Inside a robot's spring balancer, three nested compression springs push on a piston, which pulls a rod. Design the piston. The datum is the rod's end face; "ahead" is toward the springs.

- Rod: 59.9 mm across. Its end face is free for threads.
- Outer spring: 344 mm outside, 28 mm wire, ends 5 mm behind the datum.
- Middle spring: 278 mm outside, 22 mm wire, ends 1 mm ahead.
- Inner spring: 224 mm outside, 18 mm wire, ends 7 mm ahead.
- Each spring must stay centred.
- The cylinder is 352 mm in bore, and the piston mustn't touch it.
- At the end of the stroke a cover lies 40 mm behind the datum.
- Together the springs push with up to 36 kN, about 19, 10 and 7 kN from the outside inward.
- 50 a year, running dry.

The stepped face suggests a casting: the spring seats come out of the mould and need no cutting. Each step centres one spring from inside, with about 1 mm of play. The rim is 344 mm across, which leaves 4 mm to the cylinder.

The springs bend the disc round its hub. Taken at 52 mm radius, the moment is 19 × 106 + 10 × 76 + 7 × 51 = 3.1 kNm. Over a 327 mm circumference and 29 mm of thickness, that gives about 68 MPa, which ductile iron carries well.

Apart from four holes for clamping, only the rod's joint is machined: a 60 mm seat, 25 mm deep, and a face for the screw heads behind it. Four M12 screws pull the rod against the seat's 17 mm floor, at 9 kN each from the springs. Their heads are sunk, so the back stays 10 mm clear of the cover.

The model, in CadQuery:

```python
"""Piston. z = 0 is the outer spring's seat, 5 mm behind the rod's end face; +z points ahead, toward the springs."""

import cadquery as cq

STOCK = 3  # machining stock on castings
LEAD_IN = 1  # chamfer at the mouth of each seat
CLEARANCE = {3: 3.4, 4: 4.5, 5: 5.5, 6: 6.6, 8: 9, 10: 11, 12: 13.5, 16: 17.5, 24: 25}
TOOLING_HOLE = 8  # castings are screwed to the machine's table through these

PISTON_SECTION = [(0, -15), (24, -15, 3), (26, -25), (171, -25, 2), (172, -12), (171, 0, 1), (143, 0), (142, 6, 1), (116, 6), (115, 12, 1),
                  (93, 12), (92, 18, 2), (85, 18, 2), (83, 4, 3), (52, 4, 5), (50, 33), (27, 33), (26, 8, 2), (0, 8)]
PISTON_SEAT = 5
PISTON_GRIP = 17


def figure(points):
    """A polygon; a third number rounds that corner."""
    outline = [p[:2] for p in points]
    s = cq.Sketch().polygon(outline + outline[:1])
    for x, y, radius in [p for p in points if len(p) > 2]:
        s = s.vertices(cq.selectors.NearestToPointSelector((x, y, 0))).fillet(radius).reset()
    return s


casting = cq.Workplane("XZ").placeSketch(figure(PISTON_SECTION)).revolve(360, (0, 0, 0), (0, 1, 0))

tooling_holes = (
    cq.Workplane("XY", origin=(0, 0, 4))
    .polarArray(132 / 2, 0, 360, 4)
    .circle(TOOLING_HOLE / 2)
    .extrude(-29)
)
front_land = cq.Workplane("XY", origin=(0, 0, 30)).circle(110 / 2).extrude(STOCK + 0.5)
seat = (
    cq.Workplane("XZ")
    .polyline([(0, 30), (30 + LEAD_IN, 30), (30, 30 - LEAD_IN), (30, PISTON_SEAT), (0, PISTON_SEAT)])
    .close()
    .revolve(360, (0, 0, 0), (0, 1, 0))
)
head_land = cq.Workplane("XY", origin=(0, 0, PISTON_SEAT - PISTON_GRIP)).circle(58 / 2).extrude(-13.5)
screw_holes = (
    cq.Workplane("XY", origin=(0, 0, PISTON_SEAT))
    .polarArray(36 / 2, 0, 360, 4)
    .circle(CLEARANCE[12] / 2)
    .extrude(-PISTON_GRIP)
)

result = casting.cut(tooling_holes).cut(front_land).cut(seat).cut(head_land).cut(screw_holes)
```
